A robot's wrist tilts between two bearings, and this part holds the second one in an aluminium fork. The datum is the floor of a recess in the fork's outer face, 86 mm across and 11 mm deep; it has a 74 mm bore, 7 mm deep, and six M3 threads on an 80 circle. The bearing, 40 x 52 x 7 mm, lies from 4 mm inside the datum to 3 mm outside. Its outer ring must be free to slide endways against a shim of 48.5 x 51.8 x 1.5, which sets the wrist's end play. A 40 mm sleeve passes through the middle, and a belt pulley turns 14 mm outside the datum. The load is about 360 N across and 165 N endways. Build 400 a year.

The bearing's outer ring has to slide and yet be held closely, with 0.01 mm of play. In aluminium that play would change as the wrist warms. The cap is therefore C45, like the bearing, turned from tube with spigot and seat in one chucking; the seat is then ground.

The spigot is 6 mm long and fits the fork's bore, so it takes the 360 N and the screws don't. The 52 mm seat runs on through it to a shoulder 4.5 mm outside the datum, which leaves room for the ring and the shim. The shoulder is 1.5 mm thick and opens to 48.5 mm, well clear of the sleeve.

The flange is 85.5 mm across to fit the recess, and only 1 mm of steel is left outside the screw holes. That is enough, since the screws carry 165 / 6 = 28 N each. It is 6 mm thick and stays 8 mm from the pulley.

CAD program (build123d, mm):

```python
"""Support cap. z runs outward from the wrist's centre; the brief's datum lies at z = 50."""

from typing import NamedTuple
from build123d import *

UP, DOWN, FAR, NEAR, REAR, FRONT = (Vector(v) for v in ((0, 0, 1), (0, 0, -1), (0, 1, 0), (0, -1, 0), (1, 0, 0), (-1, 0, 0)))
BELOW = (Align.CENTER, Align.CENTER, Align.MAX)
LEAD_IN = 0.5  # chamfer on pilots and bearing seats
SLIP = 0.04
CLOSE = 0.01
PITCH = {3: 0.5, 4: 0.7, 5: 0.8, 6: 1, 8: 1.25, 10: 1.5, 16: 2}
TAP_DRILL = {3: 2.5, 4: 3.3, 5: 4.2, 6: 5, 8: 6.8, 10: 8.5}
CLEAR = {3: 3.4, 4: 4.5, 5: 5.5, 6: 6.6, 8: 9, 10: 11}


class Holes(NamedTuple):
    """A pattern of like holes: their mouths, the way out of the metal, the size and the full depth."""
    at: list
    way: Vector
    d: float
    depth: float
    kind: str = "blind"  # blind, through, reamed, reamed through, tapped, tapped through
    pitch: float = 0  # of a fine thread


def facing(at, way, x=None):
    """A place whose z points along way."""
    return Plane(origin=at, z_dir=way, x_dir=x or (FAR if abs(way.X) > 0.9 else REAR)).location


def circle_of(centre, way, pcd, count, start=0):
    """The points of a bolt circle."""
    return [(facing(centre, way) * Rot(0, 0, start + 360 * k / count) * Pos(pcd / 2, 0, 0)).position for k in range(count)]


FORK_GAP = 43
FORK_SEAT = 50
FORK_BORE_D, FORK_FLANGE_D, FORK_FLANGE_T, FORK_PCD = 74, 85.5, 6, 80  # the fork's bore; the cap's flange, its thickness and its screw circle
B6808 = (40, 52, 7)
SUPPORT_Y = 46
SUPPORT_SHIM = (48.5, 51.8, 1.5)  # bore, outside, nominal thickness


def drill(*patterns):
    """Cuts hole patterns into the part that is being built; a blind thread has its core hole below it."""
    for h in patterns:
        with Locations(*[facing(p, h.way) for p in h.at]):
            Cylinder(h.d / 2, h.depth, align=BELOW, mode=Mode.SUBTRACT)
            if h.kind == "tapped":
                Cylinder(core_d(h) / 2, h.depth + 2 * (h.pitch or PITCH[h.d]), align=BELOW, mode=Mode.SUBTRACT)


def core_d(h):
    return h.d - h.pitch if h.pitch else TAP_DRILL[h.d]


def outline(*points, radius=0):
    """A closed sketch through points, its corners rounded."""
    with BuildSketch() as sketch:
        with BuildLine():
            Polyline(*points, close=True)
        make_face()
        if radius:
            fillet(sketch.vertices(), radius)
    return sketch.sketch


def turned(*profile):
    """The half section of a round piece about z, from (diameter, z) points."""
    return Plane.XZ * outline(*[(d / 2, z) for d, z in profile])


def revolved(profile):
    revolve(turned(*profile), axis=Axis.Z)


C = LEAD_IN
CAP_LOW, CAP_TOP, SHIM_Y = FORK_GAP + 1, FORK_SEAT + FORK_FLANGE_T, SUPPORT_Y + B6808[2]
SUPPORT_OUTSIDE = [(FORK_BORE_D - SLIP / 2 - 2 * C, CAP_LOW), (FORK_BORE_D - SLIP / 2, CAP_LOW + C), (FORK_BORE_D - SLIP / 2, FORK_SEAT), (FORK_FLANGE_D, FORK_SEAT), (FORK_FLANGE_D, CAP_TOP)]
SUPPORT_INSIDE = [(B6808[1] + 2 * C, CAP_LOW), (B6808[1] + CLOSE, CAP_LOW + C), (B6808[1] + CLOSE, SHIM_Y + SUPPORT_SHIM[2]), (SUPPORT_SHIM[0], SHIM_Y + SUPPORT_SHIM[2]), (SUPPORT_SHIM[0], CAP_TOP)]
SUPPORT_THROUGH = Holes(circle_of((0, 0, CAP_TOP), UP, FORK_PCD, 6), UP, CLEAR[3], FORK_FLANGE_T, "through")

with BuildPart() as cap:
    revolved(SUPPORT_OUTSIDE + SUPPORT_INSIDE[::-1])
    drill(SUPPORT_THROUGH)

result = cap.part
```
